Needed: a small housing that holds an ultrasonic range module against the outside of an indoor robot's skirt, 80 a year.

- The module's board is 45 x 20 x 1.6 mm. Its two transducers, 16 across and 26 apart, end 13 above the board's back and must see out freely.
- A crystal stands on the board's front between them, within 9 x 4, its middle 5 above the centreline, and ends 5 above the board's back. Solder tails project 2 on the other side of that line.
- The body offers a flat land, at its smallest 68 x 30 with round ends, and two 1.8 mm pilot holes, 54 apart on the centreline. The board's back lies level with the land.
- It hangs 70 above the floor, where shoes and mops touch it.

The pod is small and the module's pockets all open to one side, so I print it in PETG with its face on the bed. That gives a clean front and leaves the board's pocket open upwards. It is then painted.

The outline is 66 x 28 with round ends, 1 mm inside the smallest land all round. It is 13 deep, so the transducers end flush with the face and are guarded by it. A 2 mm bevel takes off the front edge.

The board drops into a pocket of 45.6 x 20.6. At its corners 3 mm of wall remains. The transducers pass through 16.6 bores. A slot clears the crystal, and a relief 3 deep clears the solder tails. The slot ends 6 above the land: that clears the crystal by 1 and leaves 7 of plastic in front of it. Run out through the face, it would leave an opening 6 high and 10 to 18 wide between the transducers, through which a wet mop would reach the live board.

Two 2.2 x 16 thread-forming screws clamp pod and module together. Their heads sink to 8.5 above the land, which leaves 7.5 of thread in the body.

CAD program (FreeCAD, mm):

```python
"""Sonar pod."""

import FreeCAD as App
import Part
from FreeCAD import Vector

POD_SIZE = (66, 28, 13)
POD_SCREW = 27
SONAR_BOARD, SONAR_CAN, SONAR_PITCH = (45, 20, 1.6), 16, 26  # HC-SR04
SONAR_TAILS = (16, 20.6, 3)  # relief in the pod for the solder tails of its socket
POD_GRIP = 8.5
SIDES = (-1, 1)


def slot(length, width):
    """A face with round ends, centred on the origin."""
    r = width / 2
    x = length / 2 - r
    return Part.Face(Part.Wire([
        Part.LineSegment(Vector(-x, -r, 0), Vector(x, -r, 0)).toShape(),
        Part.Arc(Vector(x, -r, 0), Vector(x + r, 0, 0), Vector(x, r, 0)).toShape(),
        Part.LineSegment(Vector(x, r, 0), Vector(-x, r, 0)).toShape(),
        Part.Arc(Vector(-x, r, 0), Vector(-x - r, 0, 0), Vector(-x, -r, 0)).toShape(),
    ]))


def bore(shape, places, d, start, end):
    for place in places:
        shape = shape.cut(Part.makeCylinder(d / 2, end - start, place + Vector(0, 0, start)))
    return shape


def block(x, y, z):
    """A box between three pairs of limits."""
    return Part.makeBox(x[1] - x[0], y[1] - y[0], z[1] - z[0], Vector(x[0], y[0], z[0]))


def centred_box(x, y, z, base=0):
    """A box centred on the z axis, standing on the height base."""
    return Part.makeBox(x, y, z, Vector(-x / 2, -y / 2, base))


def make_sonar_pod():
    pod = slot(*POD_SIZE[:2]).extrude(Vector(0, 0, POD_SIZE[2]))
    pod = pod.makeChamfer(2, [e for e in pod.Edges if abs(e.CenterOfMass.z - POD_SIZE[2]) < 1e-4])
    pod = pod.cut(centred_box(SONAR_BOARD[0] + 0.6, SONAR_BOARD[1] + 0.6, SONAR_BOARD[2]))
    pod = bore(pod, [Vector(s * SONAR_PITCH / 2, 0, 0) for s in SIDES], SONAR_CAN + 0.6, 0, POD_SIZE[2])
    pod = pod.cut(block((-9, 9), (2, 8), (0, 6)))  # over the module's crystal; blind, to keep wet mops off the board
    pod = pod.cut(centred_box(*SONAR_TAILS, base=SONAR_BOARD[2]))
    screws = [Vector(s * POD_SCREW, 0, 0) for s in SIDES]
    pod = bore(pod, screws, 2.6, 0, POD_SIZE[2])
    pod = bore(pod, screws, 4.8, POD_GRIP, POD_SIZE[2])
    return pod.removeSplitter()


result = make_sonar_pod()
Part.show(result)
```
